This screw sets a track's tension by pushing a sliding fork forward. The datum is the front face of a fixed bulkhead, 16 mm thick with a 16.4 mm hole.

Ahead of it, the fork carries an M20 × 2.5 nut thread, 30 mm long, whose near end is 128 mm from the datum. The fork moves 10 mm further away and 40 mm closer. Beyond the thread is a 22 mm bore, closed 203 mm from the datum in the same position. Washers of 17 × 30 × 3 mm lie on both bulkhead faces.

Behind, a rod turns the screw. Its hexagon socket, 13.2 mm across flats and 19.5 mm deep, begins 25 mm behind the datum, and a 4 mm cross pin sits 34 mm behind it. An M8 set screw bears on the screw inside the bulkhead.

Thrust is up to 8 kN and torque 25 N m. The screw must also draw the fork back. Dirt gets in; 200 a year.

Everything lies on one axis, so the screw is turned from C45 bar and blackened. A 30 mm collar, 9 mm long, bears on the front washer. Its 0.5 mm chamfer leaves about 434 mm² in contact with the washer, on which 8 kN is 18 MPa.

The front end reaches 159 mm ahead of the bulkhead. With the fork fully back, the closed end comes to 163 mm, so 4 mm remain. With the fork fully forward, 21 mm of thread still engage. The M20 thread is 95 mm long, enough for the whole travel, and 8 kN on its 245 mm² is 33 MPa.

A 16 mm journal turns in the bulkhead. Behind the rear washer, a groove takes a retaining clip, which holds the screw when it draws the fork back. In torsion, the groove's 12 mm core sees 74 MPa under 25 N m. The last 20 mm are milled to a 13 mm hexagon and cross-drilled 4 mm for the rod's pin.

The model, in CadQuery:

```python
"""Tension screw.

z runs rearward from the screw's front end, which lies 159 mm ahead of the datum.
BULKHEAD_X, SCREW_TIP, CLIP_X and ROD_PIN_X are places along the chassis, also counted rearward; the datum is at -153.
"""

from math import cos, radians
import cadquery as cq

EDGE = 0.5  # lead-in of turned edges
WASHER = {6: (6.4, 12, 1.6), 10: (10.5, 20, 2), 16: (17, 30, 3)}
BULKHEAD_X = -153
BULKHEAD_T = 16
SCREW_TIP = -312
SCREW_AF = 13
SCREW_HEX = 20
CLIP_D = 12
CLIP_T = 1.3
COLLAR_L, JOURNAL_D = 9, 16
CLIP_X = BULKHEAD_X + BULKHEAD_T + WASHER[16][2] + 0.2
TENSION_SCREW = [(20, BULKHEAD_X - WASHER[16][2] - COLLAR_L - SCREW_TIP), (30, COLLAR_L), (JOURNAL_D, BULKHEAD_T + 11), (15, SCREW_HEX)]
ROD_PIN_X, ROD_PIN = -119, (4, 18)

shank_r, collar_r, journal_r, hex_r = [d / 2 for d, _ in TENSION_SCREW]
collar_z, journal_z, hex_z, end_z = [sum(step for _, step in TENSION_SCREW[:k]) for k in (1, 2, 3, 4)]

screw = (
    cq.Workplane("XZ")
    .polyline([
        (0, 0),
        (shank_r - EDGE, 0),
        (shank_r, EDGE),
        (shank_r, collar_z),
        (collar_r - EDGE, collar_z),
        (collar_r, collar_z + EDGE),
        (collar_r, journal_z - EDGE),
        (collar_r - EDGE, journal_z),
        (journal_r, journal_z),
        (journal_r, hex_z - EDGE),
        (hex_r, hex_z),
        (hex_r, end_z - EDGE),
        (hex_r - EDGE, end_z),
        (0, end_z),
    ])
    .close()
    .revolve(360, (0, 0), (0, 1))
)

clip_groove = (
    cq.Workplane("XY", origin=(0, 0, CLIP_X - SCREW_TIP))
    .circle(JOURNAL_D)
    .circle(CLIP_D / 2)
    .extrude(CLIP_T + 0.05)
)

# What is milled away round a hexagon.
flats = (
    cq.Workplane("XY", origin=(0, 0, hex_z))
    .circle(SCREW_AF)
    .polygon(6, SCREW_AF / cos(radians(30)))
    .extrude(SCREW_HEX)
)

pin_hole = (
    cq.Workplane("XZ", origin=(0, 0, ROD_PIN_X - SCREW_TIP))
    .circle(ROD_PIN[0] / 2)
    .extrude(SCREW_AF, both=True)
)

result = screw.cut(clip_groove).cut(flats).cut(pin_hole)
```
